We need the frame that hangs a picking robot from the ceiling and carries its three drives. Datum: centre line, x along one lug, z = 0 at the drives' joint face; all repeats at 120°. Ceiling pads: z = 91, 12 mm dowel at (380,0), M16 at (380,±40). Gasketed lid: z = 88, its connectors rising to z = 141, M8 at (211,−103), (317,−67), (307,112), (165,179). In axes turned 36.5° clockwise, each drive hangs on M10 screws at (32,65), (32,145), (208,65), (212,145) with 10 mm dowels at (32,105), (210,105). Its cables pass a 44 × 23 slot, long side along x, at (190,177). Water drains at (108,−22) under a cover with M5 on 50 × 46. In the lug's axes again: M6 cable clips at (170,38) and an M6 earth point at the centre, z = 36. A drive weighs 30 kg and reacts 400 Nm; the tool takes 700 N a metre below. Hot-water jets; 250 yearly.

The frame must be stiff, watertight and hollow for the cables, so I make it one sand casting in A356 with a core for the room inside. At 250 a year a pattern pays and a metal die this wide does not. I estimate some 90 MPa at worst, to be tested. The alloy yields near 80 as cast, so it is solution treated and aged before machining.

The floor is 10 mm thick, with three ribs about 9 mm thick running out from the centre. The drive screws bear on bosses that leave 14 mm under the heads. The lugs are 35 mm thick at the bolts, and their pads stand 3 mm above the lid's face, which keeps the rim off the ceiling frame. The lid's connectors rise 50 mm above the pads, so the ceiling frame must be open over the whole lid, with room for the plugs; a flat one would strike it.

Each drive's first dowel has a reamed hole. The second has a slot 13 × 10.02 mm that points at the first, so the drive is located without a tight hole distance. Paint covers the outside.

The model, in FreeCAD:

```python
"""Base. z is measured from the drives' shoulder axes, so the joint face, z = 0 in the brief, lies at 148 here.
A drive's own places (x, z) lie level: x runs from its shoulder axis, 150 from the centre line, toward the centre, and this z runs along that axis."""

import math
import FreeCAD as App
import Part
from FreeCAD import Vector

SHOULDER_R = 150


def swung(points, angle):
    """Points (x, y, ...) turned about the origin."""
    c, s = math.cos(math.radians(angle)), math.sin(math.radians(angle))
    return [(x * c - y * s, x * s + y * c, *rest) for x, y, *rest in points]


def thrice(points):
    return [p for angle in (0, 120, 240) for p in swung(points, angle)]


def corners(length, width, about=(0, 0)):
    return [(about[0] + i * length / 2, about[1] + j * width / 2) for i, j in ((1, -1), (1, 1), (-1, 1), (-1, -1))]


PITCH = {3: 0.5, 4: 0.7, 5: 0.8, 6: 1, 8: 1.25, 10: 1.5, 12: 1.75, 16: 1.5}
TAP_DRILL = {3: 2.5, 4: 3.3, 5: 4.2, 6: 5, 8: 6.8, 10: 8.5, 12: 10.2, 16: 14.5}
CLEAR = {3: 3.4, 4: 4.5, 5: 5.5, 6: 6.6, 8: 9, 10: 11, 16: 18}
RUN_ON = 3
STOCK, PRINT = 2.5, 25  # on the machined faces of castings; the height of a core's print
LEAD_IN = 0.5
DOWEL_SLOT = (3, 0.02)  # the second dowel of a pair stands in a slot that points at the first: so much longer and wider than the dowel
CASE_TOP = 148
CASE_BOLTS, CASE_DOWELS = [(118, 65), (118, 145), (-58, 65), (-62, 145)], [(118, 105), (-60, 105)]  # (x, z); in the base the dowels have a hole, then a slot
CABLE_SLOT, SLOT_SIZE = (-40, 177), (44, 23)  # the slot passes a motor plug
DRAIN_PITCH = (50, 46)
DRAIN_D = 24
DRAIN_THREAD, SUMP_AT = 7.5, (42, -22)  # depth of the cover's threads; place of the drain in each bay of the base
LUG_TURN = 36.5
BASE_FLOOR, BASE_LEDGE, BASE_TOP, PAD_UNDER, PAD_TOP = 158, 210, 236, 204, 239
LUG_HALF, PAD_FROM = 62, 360
LUG_BOLTS, LUG_DOWEL = [(380, -40), (380, 40)], (380, 0)  # M16 and a 12 H7 dowel to the ceiling frame
BASE_RIM = [(215, -121, 60), (405, -LUG_HALF, 10), (412, 0, 380), (405, LUG_HALF, 10), (314, 134, 40), (187, 191, 200)]
TUB_AT_LEDGE = [(214, -120, 60), (322, -85, 10), (334, 20, 30), (312, 132, 20), (186, 189, 200)]
TUB_AT_FOOT = [(208, -117, 60), (304, -2, 10), (317, 18, 8), (299, 40, 20), (152, 156, 200)]
ROOM_AT_TOP = [(209, -110, 70), (318, -76, 16), (325, 20, 30), (305, 124, 16), (182, 181, 200)]
ROOM_AT_LEDGE = [(208, -109, 70), (311, -73, 16), (323, 20, 30), (301, 119, 16), (180, 178, 200)]
ROOM_AT_FLOOR = [(201, -107, 70), (294, -3, 16), (306, 18, 12), (291, 40, 16), (150, 150, 200)]
LID_SCREWS = thrice([(211, -103), (317, -67), (307, 112), (165, 179)])
RIB = 9
RIB_TOP = 180
POST_TOP = 184
POST_AT = (170, 38)
CASE_SEAT = 162
CASE_SPOT = 24
POSTS_AT, POST_THREAD = [(0, 0), *thrice([POST_AT])], 14


def rounded(points, z=0):
    """A polygon of (x, y, corner radius)."""
    arcs = []
    for before, here, after in zip(points[-1:] + points[:-1], points, points[1:] + points[:1]):
        p = Vector(*here[:2], z)
        a, b = ((Vector(*q[:2], z) - p).normalize() for q in (before, after))
        half = math.acos(a.dot(b)) / 2
        back, r = here[2] / math.tan(half), here[2]
        arcs.append((p + a * back, p + (a + b).normalize() * (r / math.sin(half) - r), p + b * back))
    edges = []
    for arc, nxt in zip(arcs, arcs[1:] + arcs[:1]):
        edges += [Part.Arc(*arc).toShape(), Part.LineSegment(arc[2], nxt[0]).toShape()]
    return Part.Wire(edges)


def inset(points, by):
    """The corners of a counter-clockwise rounded polygon, moved inward."""
    out = []
    for before, here, after in zip(points[-1:] + points[:-1], points, points[1:] + points[:1]):
        a = (Vector(*here[:2], 0) - Vector(*before[:2], 0)).normalize()
        b = (Vector(*after[:2], 0) - Vector(*here[:2], 0)).normalize()
        shift = Vector(-a.y - b.y, a.x + b.x, 0) * (by / (1 + a.dot(b)))
        out.append((here[0] + shift.x, here[1] + shift.y, max(here[2] - by * math.copysign(1, a.cross(b).z), 2)))
    return out


def flat(points, z=0):
    return Part.makePolygon([Vector(x, y, z) for x, y in points + points[:1]])


def loft(wires):
    return Part.makeLoft(wires, True, True)


def turned(profile):
    """The solid of a profile of (r, z), revolved about z."""
    points = [Vector(r, 0, z) for r, z in profile + profile[:1]]
    return Part.Face(Part.makePolygon(points)).revolve(Vector(0, 0, 0), Vector(0, 0, 1), 360)


def tapped(d, depth):
    """A tapped hole along -z, with the drilled room under it."""
    r, end = TAP_DRILL[d] / 2, -depth - RUN_ON * PITCH[d]
    return turned([(0, 0), (d / 2, 0), (d / 2, -depth), (r, -depth), (r, end), (0, end - 0.18 * TAP_DRILL[d])])


def bore(d, depth, lead_in=0):
    """A flat-bottomed hole along -z, with a lead-in if it takes a fit."""
    mouth = [(d / 2 + lead_in, 0), (d / 2, -lead_in)] if lead_in else [(d / 2, 0)]
    return turned([(0, 0), *mouth, (d / 2, -depth), (0, -depth)])


def slot(length, width, depth):
    """A slot along x, of that overall length, that rises from z = 0."""
    r, half = width / 2, (length - width) / 2
    outline = Part.Wire([
        Part.LineSegment(Vector(-half, -r, 0), Vector(half, -r, 0)).toShape(),
        Part.Arc(Vector(half, -r, 0), Vector(half + r, 0, 0), Vector(half, r, 0)).toShape(),
        Part.LineSegment(Vector(half, r, 0), Vector(-half, r, 0)).toShape(),
        Part.Arc(Vector(-half, r, 0), Vector(-half - r, 0, 0), Vector(-half, -r, 0)).toShape(),
    ])
    return Part.Face(outline).extrude(Vector(0, 0, depth))


DOWN = App.Rotation(Vector(1, 0, 0), 180)  # a hole or screw that enters from below


def copies(shape, points, z, way=App.Rotation()):
    return [shape.transformed(App.Placement(Vector(x, y, z), way).toMatrix()) for x, y in points]


def dowel_slot(d):
    """Length and width."""
    return d + DOWEL_SLOT[0], d + DOWEL_SLOT[1]


def on_base(points):
    """Places (x, z) on top of a gear case, as (x, y) on the base."""
    return thrice(swung([(SHOULDER_R - x, z) for x, z in points], -LUG_TURN))


def along_cases(shape, point):
    """The shape at that place for each gear case, turned to the direction of the case's -x on the base."""
    out = []
    for k, place in enumerate(on_base([point])):
        out += copies(shape, [place], CASE_TOP, App.Rotation(Vector(0, 0, 1), 120 * k - LUG_TURN))
    return out


def pad_outline():
    """The ceiling pad: the end of the lug."""
    edge = lambda a, b: (PAD_FROM, a[1] + (b[1] - a[1]) * (PAD_FROM - a[0]) / (b[0] - a[0]), 6)
    return [edge(BASE_RIM[0], BASE_RIM[1]), *BASE_RIM[1:4], edge(BASE_RIM[3], BASE_RIM[4])]


def base_core():
    """The tub's room with its bosses, posts and ribs, and a print on top"""
    top = BASE_TOP + STOCK
    levels = ((ROOM_AT_FLOOR, 4, BASE_FLOOR), (ROOM_AT_FLOOR, 0, BASE_FLOOR + 3), (ROOM_AT_LEDGE, 0, BASE_LEDGE + 3), (ROOM_AT_TOP, 0, top))
    core = loft([rounded(inset(thrice(rim), by), z) for rim, by, z in levels])
    core = core.cut(copies(Part.makeCone(17, 14, top - BASE_FLOOR + 2), LID_SCREWS, BASE_FLOOR - 1))
    core = core.cut(copies(Part.makeCone(19, 11, CASE_SEAT + STOCK - BASE_FLOOR), on_base(CASE_BOLTS), BASE_FLOOR))
    core = core.cut(copies(Part.makeCone(10, 7, 4), on_base(corners(*DRAIN_PITCH, SUMP_AT)), BASE_FLOOR))
    core = core.cut(copies(Part.makeCone(12, 9, POST_TOP + STOCK - BASE_FLOOR), POSTS_AT, BASE_FLOOR))
    for angle in (60, 180, 300):
        sections = ((RIB + 8, BASE_FLOOR), (RIB + 1, BASE_FLOOR + 3), (RIB - 1, RIB_TOP))
        core = core.cut(loft([flat(swung(corners(250, wide, (125, 0)), angle), z) for wide, z in sections]))
    core = core.fuse(loft([rounded(inset(thrice(ROOM_AT_TOP), by), z) for by, z in ((-3, top), (-1, top + PRINT))]))
    return core.removeSplitter()


def base_outside():
    top = BASE_TOP + STOCK
    casting = loft([rounded(thrice(rim), z) for rim, z in ((TUB_AT_FOOT, CASE_TOP - STOCK), (TUB_AT_LEDGE, BASE_LEDGE))])
    casting = casting.fuse(loft([rounded(thrice(BASE_RIM), BASE_LEDGE), rounded(inset(thrice(BASE_RIM), -0.8), top)]))
    for angle in (0, 120, 240):
        for z0, in0, z1, in1 in ((PAD_UNDER - STOCK, 1.5, BASE_LEDGE, 1), (top, 1, PAD_TOP + STOCK, 1.5)):
            casting = casting.fuse(loft([rounded(swung(inset(pad_outline(), in0), angle), z0), rounded(swung(inset(pad_outline(), in1), angle), z1)]))
    return casting.removeSplitter()


base = base_outside().cut(base_core())
base = base.common(Part.makeBox(1000, 1000, PAD_TOP - CASE_TOP, Vector(-500, -500, CASE_TOP)))
base = base.cut(Part.Face(flat(thrice([(PAD_FROM - 2, -200), (PAD_FROM - 2, 200)]), BASE_TOP)).extrude(Vector(0, 0, 10)))
for angle in (0, 120, 240):
    base = base.cut(Part.Face(flat(swung(corners(80, 220, (PAD_FROM + 38, 0)), angle), PAD_UNDER)).extrude(Vector(0, 0, -10)))
base = base.removeSplitter()
base = base.cut(copies(bore(CLEAR[16], PAD_TOP - PAD_UNDER), thrice(LUG_BOLTS), PAD_TOP))
base = base.cut(copies(bore(12, PAD_TOP - PAD_UNDER, LEAD_IN), thrice([LUG_DOWEL]), PAD_TOP))
base = base.cut(copies(tapped(8, 18), LID_SCREWS, BASE_TOP))
# spot faces and holes for the gear cases
base = base.cut(copies(bore(CASE_SPOT, 6), on_base(CASE_BOLTS), CASE_SEAT + 6))
base = base.cut(copies(bore(CLEAR[10], 30), on_base(CASE_BOLTS), CASE_SEAT + 6))
base = base.cut(copies(bore(10, 14, LEAD_IN), on_base(CASE_DOWELS[:1]), CASE_TOP, DOWN))
base = base.cut(along_cases(slot(*dowel_slot(10), 14), CASE_DOWELS[1])).removeSplitter()
mouths = [Vector(x, y, CASE_TOP) for x, y in on_base(CASE_DOWELS[1:])]
base = base.makeChamfer(LEAD_IN, [e for e in base.Edges if any(e.CenterOfMass.distanceToPoint(p) < 6 for p in mouths)])
base = base.cut(copies(bore(DRAIN_D, 14), on_base([SUMP_AT]), CASE_TOP, DOWN))
base = base.cut(copies(tapped(5, DRAIN_THREAD), on_base(corners(*DRAIN_PITCH, SUMP_AT)), CASE_TOP, DOWN))
base = base.cut(along_cases(slot(*SLOT_SIZE, 14), CABLE_SLOT))
# earth point and cable clips
base = base.cut(copies(bore(20, 4), POSTS_AT, POST_TOP + 4))
base = base.cut(copies(tapped(6, POST_THREAD), POSTS_AT, POST_TOP))

result = base.removeSplitter()
Part.show(result)
```
